- Job: soft front of a humanoid robot's thigh, removable by hand for washing.
- Datum: the hip's centre, measured down the leg's centreline. The knee axis is at 380 mm.
- Leg frame: front faces 31 mm ahead of the centreline at 190 and 27 mm ahead at 248, each with a Ø6 hole through a wall 3.5 mm thick.
- Inside: a Ø88 drive on the centreline from 84 to 150, and another about the knee axis.
- Hip cover above: ends at 84, 130 mm wide and 58 mm deep in front. The thigh twists up to 90 degrees either way below it.
- Back cover: meets this one in the centreline's plane down to 278. A folding piece follows below.
- Knee caps on both sides: 46 mm radius about the knee axis, with a tip 38 mm wide that rises 72 mm above it. They stand out to 57 mm from the middle.
- Shin cover below: its round top, 57 mm in radius about the knee axis and 56 mm wide, turns inside this cover's lower end.
- The knee bends 0 to 140 degrees.
- Touch loads, indoors. 24,000 a year.

People touch the thigh, and the cover has to come off without tools. A half shell of 4 mm foam pressed behind a knit face suits both, and its open back lets it leave the mould in one pull.

It starts at 84.6 mm with the hip cover's outline, so the seam is only 0.6 mm wide. It runs down to 354 mm, over the top 18 mm of the knee drive. The shin cover's round top covers the drive's front below that while the leg is straight. When the knee bends past about 35 degrees, that top comes out from under this cover and the drive shows between them. In front the depth grows to 69 mm at mid-thigh and falls again toward the knee.

Two foam pegs on the centreline hold it. They are 8 mm thick and squeeze into the frame's 6 mm holes. The wall stands well off the frame there, so each peg sits on a pad 22 mm across that doesn't buckle when the cover is pressed on.

At both sides a window leaves room for the knee cap. It starts 74 mm above the knee axis, just above the cap's tip, and widens downward. Its edges point at the limb's axis and so meet the skin squarely.

The model, in CadQuery:

```python
"""Thigh front cover. The origin is the hip's centre; x runs down the leg and z forward."""

import math
import cadquery as cq

HIP_TWIST_FACE = 84
THIGH = 380
DRIVE_LENGTH = 66
DRAFT = 1.5
FOAM = 4
PEG, PEG_SQUEEZE, PEG_LENGTH = 6, 0.25, 7  # the covers' foam pegs are squeezed into holes in the frames
THIGH_ROWS = [(84.6, 65, -112, 58), (120, 66, -97, 61), (160, 67, -79, 64), (200, 66, -65, 67),
              (240, 64, -59, 69), (278, 62, -55, 68), (320, 58, -52, 66), (354, 56, -52, 64)]  # x, half width, back, front
FULLNESS = 2.6  # of the outline: 2 an ellipse, 3 full, 6 nearly square
KNEE_WINDOW = [(-74, 14), (-68, 25), (-42, 50), (0, 88), (42, 50), (72, 24), (80, 12)]  # along the limb, half width at the skin
THIGH_FRAME = THIGH - HIP_TWIST_FACE - DRIVE_LENGTH
THIGH_PEGS = (132, 190)


def tan(angle):
    return math.tan(math.radians(angle))


def section(x, half, front, mid, slope):
    """The outline across X at x, from height mid up to front. It leans in from mid by slope, the draft."""
    high = front - mid
    lean = min(slope * high, 0.6 * half)
    turns = [k * math.pi / 400 for k in range(401)]
    rise = [abs(math.sin(t)) ** (2 / FULLNESS) if 0 < k < 400 else 0 for k, t in enumerate(turns)]
    fine = [cq.Vector(x, (half - lean * r) * math.copysign(abs(math.cos(t)) ** (2 / FULLNESS), math.cos(t)), mid + high * r)
            for t, r in zip(turns, rise)]
    run = [0]
    for a, b in zip(fine, fine[1:]):
        run.append(run[-1] + (b - a).Length)
    points, i = [fine[0]], 0
    for k in range(1, 12):
        s = run[-1] * k / 12
        while run[i + 1] <= s:
            i += 1
        points.append(fine[i] + (fine[i + 1] - fine[i]) * ((s - run[i]) / (run[i + 1] - run[i])))
    points.append(fine[-1])
    ways = [cq.Vector(0, -lean, way * high).normalized() * (run[-1] / 12) for way in (1, -1)]
    arch = cq.Edge.makeSpline(points, tangents=ways, parameters=list(range(13)), scale=False)
    base = cq.Edge.makeLine(cq.Vector(x, -half, mid), cq.Vector(x, half, mid))
    return cq.Wire.assembleEdges([arch, base])


def even(rows):
    """Rows at even steps, on curves that pass through the given ones and never overshoot them: a loft through uneven sections bulges."""
    steps = [math.hypot(b[0] - a[0], max(abs(v - u) for u, v in zip(a[1:], b[1:]))) for a, b in zip(rows, rows[1:])]
    rates = [[(v - u) / h for u, v in zip(a, b)] for a, b, h in zip(rows, rows[1:], steps)]
    slopes = [rates[0], *([2 * p * q / (p + q) if p * q > 0 else 0 for p, q in zip(a, b)] for a, b in zip(rates, rates[1:])), rates[-1]]
    out, count = [], min(max(round(sum(steps) / 15), 20), 40)
    for i in range(count):
        s, k = i * sum(steps) / (count - 1), 0
        while k < len(steps) - 1 and s > steps[k]:
            s, k = s - steps[k], k + 1
        t, h = s / steps[k], steps[k]
        out.append([(1 + 2 * t) * (1 - t) ** 2 * a + t * (1 - t) ** 2 * h * p + t * t * (3 - 2 * t) * b + t * t * (t - 1) * h * q
                    for a, b, p, q in zip(rows[k], rows[k + 1], slopes[k], slopes[k + 1])])
    return out


def inset(rows, wall, past=1.0):
    """The rows of the room inside a wall, which runs past the open ends."""
    out = []
    for k, row in enumerate(rows):
        a, b = rows[max(k - 1, 0)], rows[min(k + 1, len(rows) - 1)]
        half, back, front = (wall * math.hypot(1, (b[i] - a[i]) / (b[0] - a[0])) for i in (1, 2, 3))
        out.append((row[0], row[1] - half, row[2] + back, row[3] - front))
    out[0] = (out[0][0] - past, *out[0][1:])
    out[-1] = (out[-1][0] + past, *out[-1][1:])
    return out


def body(rows, mid=0.0):
    """A smooth solid along X through rows, above mid."""
    rows = even(rows)
    wires = []
    for k, (x, half, _, front) in enumerate(rows):
        a, b = rows[max(k - 1, 0)], rows[min(k + 1, len(rows) - 1)]
        steep = min(math.hypot(1, abs(b[1] - a[1]) / (b[0] - a[0])), 4)
        wires.append(section(x, half, front, mid, tan(DRAFT) * steep))
    return cq.Workplane(obj=cq.Solid.makeLoft(wires))


def post(x, y, d, z0, z1, draft=DRAFT):
    """A round boss that is d across at z1 and widens up toward z0."""
    return cq.Workplane(obj=cq.Solid.makeCone(d / 2, d / 2 + (z0 - z1) * tan(draft), z0 - z1, cq.Vector(x, y, z1)))


def peg(x, y, z, hole=PEG, pad=14):
    """A pad that reaches in from the wall to a frame's face at z, and the peg on it"""
    d = hole / (1 - PEG_SQUEEZE)
    pin = cq.Workplane("XY", origin=(x, y, z + 2)).circle(d / 2).extrude(-PEG_LENGTH).faces("<Z").chamfer(d / 6)
    return [post(x, y, pad, z + 110, z + 1.5, 2), pin]


def side_windows(x, shape, inner, skin):
    """The openings for a joint's two caps. Their edges point at the limb's axis, square to the skin."""
    def rim(y):
        points = [cq.Vector(x + along, y, way * half * abs(y) / skin) for way in (1, -1) for along, half in shape[::way]]
        return cq.Wire.assembleEdges([cq.Edge.makeSpline(points, periodic=True, parameters=list(range(len(points) + 1)))])
    return [cq.Workplane(obj=cq.Solid.makeLoft([rim(way * inner), rim(way * (skin + 20))], True)) for way in (1, -1)]


def thigh_half(x):
    return 24 + (33 - 24) * (x - 80) / (THIGH_FRAME - 80)


hollow = body(inset(THIGH_ROWS, FOAM), mid=-1.0)
for x in THIGH_PEGS:
    for pad in peg(THIGH - x, 0, thigh_half(x), pad=22):
        hollow = hollow.cut(pad)

result = body(THIGH_ROWS).cut(hollow)
for window in side_windows(THIGH, KNEE_WINDOW, 29, 56):
    result = result.cut(window)
```
